- This is the straight middle of a robot's forearm, between two turned aluminium ends that are bonded in for good.
- Datum: its rear end. The shoulders of the two ends stand 273 mm apart.
- Each end has a spigot 46.95 mm across and 28 mm long, with a shoulder 58 mm across and a hole for a 5 mm cross pin, 14 mm from the shoulder, on the left as one looks forward, a quarter turn from the cable entry.
- Cables enter from below through a 15 mm bore, 42 mm from the datum. Their socket block is saddled to a 58 mm cylinder by two M4 screws, 37 mm apart along the forearm, which reach 5 mm into it.
- Two cable looms, 6 and 7 mm thick, run forward inside.
- Bending: 425 N m, the elbow drive's peak; twist 100 N m.
- Coolant mist. Make 100 a year.

The loads are bending and twist along a plain length, so stock tube is the natural form: 58 mm outside with 6 mm walls, in 6061-T6. It is sawn, and each end is faced and bored in one chucking so that seat and face are square.

The seats are 47 mm bores, 28.5 mm deep. They take only 0.5 mm off the wall and leave the spigots half a millimetre of end room. The 46 mm bore between them leaves ample room for both looms.

The weak place is the 19 mm cable hole underneath. There the section modulus falls from about 11,600 to 8,100 mm³, so 425 N m gives 52 MPa, or roughly 160 MPa at the hole's edge. The hole starts 4 mm clear of the rear seat.

The socket's rear screw does fall over the seat, where the wall is 5.5 mm, so its 5 mm reach stops short of the spigot. The cross-pin holes are 5.1 mm; the pins hold in the ends. All holes are drilled in one jig.

The part in FreeCAD (millimetres):

```python
"""Forearm tube, drawn standing on its rear end: z runs forward, y up and x to the left."""

import FreeCAD as App
import Part
from FreeCAD import Vector

LEAD = 0.5
LOOP_D = 19
LOOP_AT = 150
TUBE_D, TUBE_WALL, TUBE_FROM, TUBE_TO = 58, 6, 108, 381
TUBE_SEAT = 47
TUBE_SPIGOT_L = 28
CROSS_PIN = 5
SOCKET_PITCH = 37


def turned(points):
    """Revolves an outline of (radius, z) about the z axis."""
    outline = Part.makePolygon([Vector(r, 0, z) for r, z in points + points[:1]])
    return Part.Face(outline).revolve(Vector(0, 0, 0), Vector(0, 0, 1), 360)


TUBE_L = TUBE_TO - TUBE_FROM
outer, inner, seat = TUBE_D / 2, TUBE_D / 2 - TUBE_WALL, TUBE_SEAT / 2
seat_depth = TUBE_SPIGOT_L + 0.5

# The tube with the root's and the nose's seats, each with its lead-in
tube = turned([
    (outer, 0),
    (outer, TUBE_L),
    (seat + LEAD, TUBE_L),
    (seat, TUBE_L - LEAD),
    (seat, TUBE_L - seat_depth),
    (inner, TUBE_L - seat_depth),
    (inner, seat_depth),
    (seat, seat_depth),
    (seat, LEAD),
    (seat + LEAD, 0),
])

# Conduit
loop_z = LOOP_AT - TUBE_FROM
holes = [Part.makeCylinder(LOOP_D / 2, 2 * TUBE_WALL, Vector(0, -outer, loop_z), Vector(0, 1, 0))]

# Socket screws
for s in (1, -1):
    holes.append(Part.makeCylinder(4 / 2, TUBE_WALL + 1, Vector(0, -outer, loop_z + s * SOCKET_PITCH / 2), Vector(0, 1, 0)))

# Cross pins
for z in (TUBE_SPIGOT_L / 2, TUBE_L - TUBE_SPIGOT_L / 2):
    holes.append(Part.makeCylinder((CROSS_PIN + 0.1) / 2, TUBE_WALL + 1, Vector(outer, 0, z), Vector(-1, 0, 0)))

result = tube.cut(holes)
Part.show(result)
```
